This upright panel closes the rear of a dollhouse cabinet, stands on the ground as its rear support, and frames a mirror fixed behind it. Measured from ground and centre line, it takes glued tenons 10 x 3 mm, 3 mm long. Level ones are centred at height 80.5 (14 and 49.5 mm out), 101.5 (14 out) and 13.5 (centre); upright ones at 24 and 64 (39 out) and 91 (23.5 out). Four shelf tenons, 49.5 out at heights 13.5 and 45, enter 3 mm further out and slide inward. Between heights 79 and 82 the counter's ends pass its edges, 61.7 out. It must show 50 x 35 mm of mirror, look like rococo openwork, stay within 140 x 164 mm and take 10 N rearward at its top. We need 200 a year, without moulds or carving.

Openwork without moulds or carving means a flat fret, so I laser-cut it from 3 mm birch plywood and paint it. Solid wood would break across the grain at the narrow necks. The panel is one piece, 164 mm high, with two splayed feet whose outer edges meet the ground 62.5 mm from the centre.

The weakest level is about 93 mm up, where some 26 mm of wood remains between openings and mortises. The push gives 10 x 69 / (26 x 9 / 6) = 18 MPa, which asks for the face grain to run upright.

The window is about 57 x 43 mm and gives the mirror its lobed outline, so the mirror itself can be a simpler blank. Mortises are 0.2 mm larger than the tenons. The four corner shelves get slots 14 mm long, because their tenons need 10 mm plus the 3 mm slide. The edge is straight, 61.5 mm out, where the counter passes.

CAD program (CadQuery, mm):

```python
"""Back, lying on its rear face: x from the centre line, y up from the ground (the comments call this height z)."""

import cadquery as cq

T = 3                                   # birch plywood of the panels, drum-sanded to within 0.05 of this before it is cut
BOTTOM_Z = 15
MIDDLE_Z = 46.5
COUNTER_Z = 82
SHELF_Z = 103
INNER_X = 37.5                          # inside of the sides
OUTER_X = INNER_X + T
SIDE_X = INNER_X + T / 2
SIDE_H = COUNTER_Z - T
BRACKET_X = 23.5
BRACKET_H = SHELF_Z - T - COUNTER_Z
TENON, PLAY = 10, 0.2
MID_TENONS = (-14, 14)                  # x, into the back
CORNER_TENON = 9                        # outward from the side, into the back
END_TENONS = (-OUTER_X - CORNER_TENON, OUTER_X + CORNER_TENON)
CORNER_SLOT = TENON + T + 1             # a corner shelf enters the back, then slides home into the side
SIDE_TENONS = (24, 64)                  # z, into the back
EAR_X = 61.5                            # edge of the back where the counter's ends pass it
BACK = [
    [(-50.5, 102)], [(-48, 102.3), (-45.8, 101), (-45, 97.5), (-46, 92.5), (-49, 88.5), (-53, 87), (-57, 87.5), (-59.7, 89.3)],
    [(-62.2, 86), (-EAR_X, COUNTER_Z)], [(-EAR_X, SIDE_H)],
    [(-60.5, 72), (-63.5, 64.5)],                                     # hollow under the counter
    [(-66.3, 61), (-65.3, 56.5)], [(-68.5, 49), (-67.5, 41)],
    [(-62.5, 35), (-59, 27), (-59.5, 20), (-62.5, BOTTOM_Z)],         # waist between the shelves
    [(-62.5, BOTTOM_Z - T)], [(-65.5, 9.5), (-66, 6.5), (-64, 3.3), (-62.5, 0)], [(-57.5, 0)],
    [(-54.5, 5.5), (-48, 8)], [(0, 8)]]                               # arch between the feet
CREST = [
    [(50.5, 102)], [(52.8, 110), (49.2, 118)],
    # right wing
    [(50.6, 118.8), (51, 120.3)], [(49.3, 120.4), (47.9, 122), (47.7, 124.5), (49.5, 126.4), (52.6, 125.8)],
    [(53.1, 126.8), (52.6, 127.8)], [(54.5, 131.5), (53.7, 135.6)], [(52.4, 132.7)], [(52.4, 134.6), (51.7, 136)],
    [(50.2, 133.5), (47.5, 130.6), (43, 129.3), (39.3, 130), (38, 131.6), (38.2, 133.3), (37, 134.7), (34.8, 135)],
    # beads and feathers of the right shoulder
    [(35.6, 138), (34.2, 140.7)], [(33.7, 144), (31, 145.7)], [(29.6, 148.2), (26.5, 148.8)], [(25.9, 149.6), (26, 150.6)],
    [(24, 151.6), (21.6, 151.6)], [(22.2, 152.8), (21.3, 154), (18, 154.9), (15.8, 154.4)], [(16.8, 156)],
    [(14.3, 156.2), (12, 155.1), (9, 154)],
    # crown
    [(10.1, 156.4), (8.3, 158.2)], [(8.7, 159.2), (8.1, 160.8), (8.7, 162.7), (7.4, 164), (5.6, 163.3)],
    [(3.4, 162.6), (2.4, 160.7), (3.1, 158.8), (4.9, 157.8)], [(4.3, 156.1), (1.5, 154.9), (-2, 154.7), (-4.6, 156.2), (-4.7, 158.5), (-2.2, 159.6)],
    [(-0.6, 158.3), (1.1, 159.4), (1.3, 162), (-0.8, 164), (-4, 163.5), (-6, 161.7)], [(-8, 161), (-9.4, 159.5), (-9.5, 157.3), (-9.9, 155.5)],
    # leaves of the left shoulder
    [(-13, 157.3), (-16.6, 155.1)], [(-19.8, 155.3), (-21.8, 156.4), (-23.1, 156), (-23.4, 154.6)], [(-24.3, 153.9), (-24.5, 152.8)],
    [(-26.7, 152.6), (-28.6, 152.9), (-29.8, 151.8), (-29.5, 150.2), (-29.3, 148.1)],
    [(-31.8, 147.3), (-34, 146.2), (-36, 146.1), (-37.3, 145), (-36.8, 143.2), (-35, 142.5)], [(-34.4, 140.7)],
    [(-36.5, 140.2), (-38.8, 138.9), (-41.7, 139.2)], [(-40.6, 136.4), (-37.7, 135.3)], [(-36.7, 134.5), (-35.4, 134.2)],
    # left wing
    [(-35.4, 133.3)], [(-38.3, 132.3), (-38.8, 128.8)], [(-43.7, 128.9), (-47.7, 131.8)], [(-49.2, 130.2)], [(-51.8, 132.4), (-53.2, 135.7)],
    [(-54.8, 134.7), (-54.8, 132.7)], [(-55.8, 130.6), (-54.6, 128.4)],
    [(-55.8, 126.7), (-55.8, 124.2), (-54.2, 123), (-51.5, 124.3), (-49.3, 123.2), (-48.9, 120.5), (-50.4, 118.8), (-52.6, 118)],
    [(-52.2, 116), (-50.8, 114.7)], [(-53.3, 108.3), (-50.5, 102)]]
WINDOW = [
    [(-8.3, 107.5)], [(-7, 111), (-2.7, 110.6)], [(0.8, 113.2), (3.7, 109.6)],
    [(5.4, 107.8), (10, 107), (16, 108.2), (22, 111.6), (26.3, 117), (28.4, 123.5), (27.8, 129.2), (25, 132), (22, 133.5)],
    [(23.2, 134.6), (24.8, 135)], [(24.7, 136.7)], [(27, 137.9), (27.4, 140.4), (25.2, 143.6), (21.3, 145.5)], [(22.2, 147)],
    [(18.5, 149), (13.5, 149.6), (10.4, 148.3), (9.6, 146.6), (9.9, 145)], [(7, 144.4), (5, 146.2)],
    [(2, 145.6), (-1.5, 144.9), (-4.2, 145.6), (-4.8, 147.3), (-5.1, 149)], [(-6, 147.7)],
    [(-9, 149.2), (-13, 149.8), (-19, 148.7), (-24.5, 145), (-28.2, 139.5), (-28.8, 134.8), (-27.3, 131.9)],
    [(-26.2, 130.2), (-26.9, 128.2)], [(-26.2, 127.5), (-26.1, 126.5)], [(-28.9, 119.3), (-24.8, 112.7)], [(-23.2, 114.2)],
    [(-20.5, 109.8), (-15.5, 107.1), (-11, 106.9), (-8.3, 107.5)]]
SCROLL_OPENING = [
    [(43.5, 87.5)], [(41, 92), (40, 98), (41, 103), (44, 106.7), (47.8, 107.4)], [(47.8, 111), (46, 114.2)], [(44.5, 111.7), (41.5, 111)],
    [(41.2, 113.8), (39.6, 115.8), (36.6, 115.5), (34.7, 113.3), (36.3, 110.5)], [(35.6, 108.2), (33.8, 106.3)],
    [(35.6, 101.5), (32.7, 96.4)], [(29.7, 97), (27.4, 95), (27.2, 91.6), (28.8, 89), (31, 88.2)],
    [(31.5, 91), (33.4, 92.4), (37, 91.2), (43.5, 87.5)]]
PIERCINGS = [
    # under the mirror shelf
    [[(-5, 88.2)], [(-2.7, 87.4), (-0.4, 87.2)], [(1.4, 89), (3.6, 87)], [(4.8, 88.3), (6.3, 88)],
     [(8, 85.8), (11.5, 85.4), (15.1, 87.6), (15.9, 92), (14.8, 95.2), (12.6, 96), (10.9, 94.9)], [(9.2, 94.8), (8.3, 96.2)],
     [(7, 94.8), (5.3, 96), (3, 96.8), (-3, 95.7), (-6.2, 95.7), (-8, 96.7)], [(-9, 95), (-10.5, 94.2), (-12, 95.4), (-13.6, 96.1)],
     [(-15.6, 93.4), (-16.2, 89.8), (-14, 86.6), (-10, 85.2), (-7, 86.3), (-5, 88.2)]],
    # under the left and the right wing
    [[(-32.7, 117.7)], [(-32.9, 122), (-32.5, 126.5)], [(-33.5, 127.4), (-34.7, 126), (-35, 124), (-34.6, 122.6)], [(-37.5, 122.1), (-39.7, 123.7)],
     [(-42, 123.1), (-44.2, 123.5)], [(-43.5, 121.3), (-43.8, 119.1)], [(-40.3, 119.8), (-37, 119.3)], [(-35.8, 120.3)], [(-34.4, 118.8), (-32.7, 117.7)]],
    [[(33.2, 118.3)], [(38.6, 120.8), (44.5, 120.6)], [(44, 122.7), (44.7, 124.8)], [(40.5, 125.1)], [(39.8, 123.7), (38.2, 123.2)],
     [(37.7, 122), (36.3, 121.6)], [(35.4, 125.3), (33, 129)], [(33.4, 124), (33.2, 118.3)]],
    # spandrels under the window
    [[(-28.8, 110.4)], [(-27.2, 108.6), (-25, 107.4)], [(-25, 106)], [(-27.3, 106.6), (-29.7, 106.6)], [(-29.1, 108.4), (-28.8, 110.4)]],
    [[(29.5, 111.4)], [(27.1, 108.5), (24.3, 106)], [(27.3, 107.2), (30.6, 107.9)], [(29.8, 109.6), (29.5, 111.4)]],
    [[(-1.6, 108.6)], [(-2.5, 106.8), (-3.6, 105.1)], [(1, 105.1)], [(-0.4, 106.8), (-1.6, 108.6)]]]
EYELET_D, EYELETS = 2.4, [(-24.4, 149.5), (-30.3, 143.7), (-33, 137.3)]
BEADS = [(27.8, 146.1, 2.6, 2.2, 0), (30.5, 143, 2.6, 2.2, 0), (31.8, 138.1, 3.4, 2.4, 35)]     # x, z, length, width, slant


def strokes(pattern):
    return [[before[-1], *stroke] for before, stroke in zip(pattern, pattern[1:])]


def symmetric(pattern):
    """A pattern that ends on the centre line, continued by its mirror image."""
    *half, last = strokes(pattern)
    middle, *other = [[(-x, y) for x, y in stroke[::-1]] for stroke in (last, *half[::-1])]
    level = len(last) == 2 and last[0][1] == last[1][1]
    return [*pattern[:-1], middle[-1:] if level else last[1:] + middle[1:], *[stroke[1:] for stroke in other]]


def fret(pattern):
    """The panel inside a pattern; a line closes it if it is open."""
    outline = cq.Workplane("XY").moveTo(*pattern[0][0])
    for points in pattern[1:]:
        if len(points) == 1:
            outline = outline.lineTo(*points[0])
        elif len(points) == 2:
            outline = outline.threePointArc(*points)
        else:
            outline = outline.spline(points, includeCurrent=True)
    return outline.close().extrude(T)


def slots(centres, length, height):
    return cq.Workplane("XY").pushPoints(centres).rect(length, height).extrude(T)


level = [(0, BOTTOM_Z), *[(x, COUNTER_Z) for x in MID_TENONS + END_TENONS], *[(x, SHELF_Z) for x in MID_TENONS]]
corners = [(way * (OUTER_X + CORNER_TENON + T / 2), z) for way in (-1, 1) for z in (BOTTOM_Z, MIDDLE_Z)]
upright = [(x, z) for x in (-SIDE_X, SIDE_X) for z in SIDE_TENONS]
upright += [(x, COUNTER_Z + BRACKET_H / 2) for x in (-BRACKET_X, BRACKET_X)]

back = fret(CREST + symmetric(BACK)[1:])
for pattern in (WINDOW, SCROLL_OPENING, *PIERCINGS):
    back = back.cut(fret(pattern))
back = back.cut(fret(SCROLL_OPENING).mirror("YZ"))
back = back.cut(cq.Workplane("XY").pushPoints(EYELETS).circle(EYELET_D / 2).extrude(T))
for x, z, length, width, slant in BEADS:
    back = back.cut(cq.Workplane("XY").center(x, z).ellipse(length / 2, width / 2, slant).extrude(T))
back = (
    back
    .cut(slots([(x, top - T / 2) for x, top in level], TENON + PLAY, T + PLAY))
    .cut(slots([(x, top - T / 2) for x, top in corners], CORNER_SLOT, T + PLAY))
    .cut(slots(upright, T + PLAY, TENON + PLAY))
)

result = back
```
